Operators remove a filter by hand, turning a plastic knob of 12.4 mm that is moulded onto the outer end of this part; they apply up to 0.2 N·m. Measured inward from the filter cover's outer face, it passes a 4.3 mm bore in the cover, 15 mm long, which must be airtight round it, then runs inside a filter 7.6 mm wide, and screws into a post tapped M4 x 0.7 from 32 to 39.1 mm. Once unscrewed it must stay with the cover and pull it out. Moist, filtered air passes it at 5 to 50 °C. We need 20,000 a year.

At this volume a headed blank wastes far less steel than turning from bar, and stainless 304 stands the moist air. The thread and the clip groove are rolled; only the ring's groove is turned.

The head is a hexagon 6 mm across flats and 2.5 high, buried in the knob beyond a 3 mm neck. Its flats carry the torque and its underside the pull.

The shank is 4 mm and ends at 38 mm, so 6 mm of thread engages. A groove at 22 mm takes a standard E-clip, 7 mm across, which clears the filter. It stands 7 mm behind the cover, so the thread is free before the clip starts to pull the cover out.

An O-ring at 6 mm seals the bore. Its groove leaves a 2.7 mm core, the weakest section: 0.2 N·m gives about 250 N of pull, and 250 / 5.7 mm² = 44 MPa. With all the torque added as twist, the combined stress is about 100 MPa, half the yield.

CAD program (build123d, mm):

```python
"""Tension bolt."""

from build123d import *

GROOVE_W = 1.4
GLAND = 0.8
BOLT_D = 4
BOLT_L = 38
BOLT_BORE = 4.3
BOLT_SEAL_X = 6
CLIP_X = 22
BOLT_HEAD_AF, BOLT_HEAD_H, BOLT_NECK, CLIP_D, CLIP_T = 6, 2.5, 3, 3.2, 0.6


def turned(outline):
    """A solid of revolution about z, from (radius, z) corners."""
    with BuildPart() as solid:
        with BuildSketch(Plane.XZ):
            Polygon(*outline, align=None)
        revolve(axis=Axis.Z)
    return solid.part


def groove(r, bore, z, gland=GLAND, width=GROOVE_W):
    """The corners of an O-ring groove at z, on a land of radius r that runs in bore."""
    root, low, high = bore / 2 - gland, z - width / 2, z + width / 2
    return [(r, low), (root, low), (root, high), (r, high)]


r = BOLT_D / 2
with BuildPart() as bolt:
    add(turned([(0, -BOLT_NECK), (r, -BOLT_NECK), *groove(r, BOLT_BORE, BOLT_SEAL_X), (r, CLIP_X), (CLIP_D / 2, CLIP_X),
                (CLIP_D / 2, CLIP_X + CLIP_T + 0.1), (r, CLIP_X + CLIP_T + 0.1), (r, BOLT_L), (0, BOLT_L)]))
    with BuildSketch(Plane.XY.offset(-BOLT_NECK)):  # the hexagon takes the knob's torque
        RegularPolygon(BOLT_HEAD_AF / 2, 6, major_radius=False)
    extrude(amount=-BOLT_HEAD_H)

result = bolt.part
```
